The suction blower in our cleaning robot weighs 150 g and spins at up to 27,000 rpm. Its hum must not get into the housing. It hangs by three ears on three posts, so we use 900,000 of these mounts a year.

Take the post's top as zero. The ear is 1.5 mm thick, with its underside at 1.5 mm and a 6.2 mm hole. A steel spacer stands on the post, 4 mm in outside diameter and 4.2 long, with an 8 mm flange on top; a screw clamps it down. The ear must touch neither post nor spacer. Each mount has to stay in its ear while the blower is handled, and to keep its softness in warm exhaust air for years.

Steel and ear have to be parted in every direction, so the mount is a ring with a groove round it. Silicone suits it, since it stays soft in warmth.

The groove is 1.5 mm wide and 6.2 mm in diameter, and fits the ear's hole exactly. The rims are 9 mm across and stand 1.4 mm over the hole's edge all round, enough to hold in the ear and yet fold through on fitting. Below the ear lie 1.5 mm of rubber, above it 1.2.

The 4 mm bore sits on the spacer and leaves 1.1 mm of rubber between it and the ear. The height of 4.2 equals the spacer's length. The screw's force therefore goes through the steel, and the rubber isn't crushed hard.

Each is pressed from a charge and peeled out of the mould, which silicone's stretch allows in spite of the groove.

The part in build123d (millimetres):

```python
"""Blower grommet."""

from build123d import *

GROMMET_H = 4.2


def poly(*points, r=0):
    turning = sum(a[0] * b[1] - a[1] * b[0] for a, b in zip(points, points[1:] + points[:1]))
    with BuildSketch() as outline:
        Polygon(*(points if turning > 0 else points[::-1]), align=None)
        if r:
            fillet(outline.vertices(), r)
    return outline.sketch


def turned(*points):
    """The solid that the section (r, z) makes about the z axis."""
    return Solid.revolve(poly(*points).face().moved(Plane.XZ.location), 360, Axis.Z)


with BuildPart() as grommet:
    add(turned((2, 0), (4.5, 0), (4.5, 1.5), (3.1, 1.5), (3.1, 3), (4.5, 3), (4.5, GROMMET_H), (2, GROMMET_H)))

result = grommet.part
```
